- Holds a magnetic track-end switch under each end of a rail cart. The switch responds to a magnet on the floor.
- Datum: inner face of the cart's steel end plate, at the level of the switch's top.
- The switch is 40 mm wide, 60 mm along the track and 36 mm high, and weighs 130 g. It hangs with its middle 100 mm from the plate, so that the plate's steel doesn't draw off the field.
- It is fixed by two M5 screws from below, 56 mm apart across the track. A 12 mm plug leaves its top at the middle.
- The end plate has two M5 threads, 56 mm apart, 30 mm above the datum.
- Rail joints shake it.
- 120 a year.

Mild steel next to the switch would draw off the magnet's field, so the bracket is stainless 304. It is laser-cut from 4 mm sheet and folded once.

The short leg is 45 mm high and lies on the end plate, with two 5.5 mm holes. At 30 mm up, the screw heads are clear of the bend, whose inner radius is 5 mm. The long leg reaches 130 mm, just as far as the switch's far end.

Width is 76 mm, which leaves 10 mm beyond each screw. As a cantilever of 100 mm the leg has 234 N/mm. The short leg bends too, over the 28 mm up to its screws, which leaves 127 N/mm. The switch, its plug and the leg's share of the moving mass come to about 0.32 kg. So it rings at about 100 Hz, and rail joints won't make it swing.

The switch's M5 threads are cut into the 4 mm leg, so there are no nuts to shake loose. The screws themselves still could, and drop the switch, so these two and the two in the end plate must be set with medium thread lock. A 20 mm hole between the switch's two threads lets the plug through.

The model, in CadQuery:

```python
"""Switch bracket. Its short leg lies on the end plate at z = 0, and the track switch hangs under its long one. y runs up, and z away from the plate."""

import cadquery as cq

SIDES = (1, -1)
CLEARANCE = {3: 3.2, 5: 5.5, 6: 6.6, 8: 9, 10: 11, 12: 13.5, 16: 17.5, 20: 22}
SWITCH_SCREWS = 56
SWITCH_OFF = 100
BRACKET, BRACKET_T, BRACKET_BEND, BRACKET_HOLE, SWITCH_PLUG = (76, 45, 130), 4, 5, 30, 20

(width, height, reach), t = BRACKET, BRACKET_T
bracket = (
    cq.Workplane("YZ")
    .polyline([(0, 0), (height, 0), (height, t), (t, t), (t, reach), (0, reach)])
    .close()
    .extrude(width / 2, both=True)
    .edges(cq.selectors.NearestToPointSelector((0, t, t)))
    .fillet(BRACKET_BEND)
    .edges(cq.selectors.NearestToPointSelector((0, 0, 0)))
    .fillet(BRACKET_BEND + t)
)
plate_holes = (
    cq.Workplane("XY")
    .pushPoints([(s * SWITCH_SCREWS / 2, BRACKET_HOLE) for s in SIDES])
    .circle(CLEARANCE[5] / 2)
    .extrude(t)
)
switch_holes = (
    cq.Workplane("XZ", origin=(0, 0, SWITCH_OFF))
    .circle(SWITCH_PLUG / 2)
    .pushPoints([(s * SWITCH_SCREWS / 2, 0) for s in SIDES])
    .circle(2.5)
    .extrude(-t)
)

result = bracket.cut(plate_holes).cut(switch_holes)
```
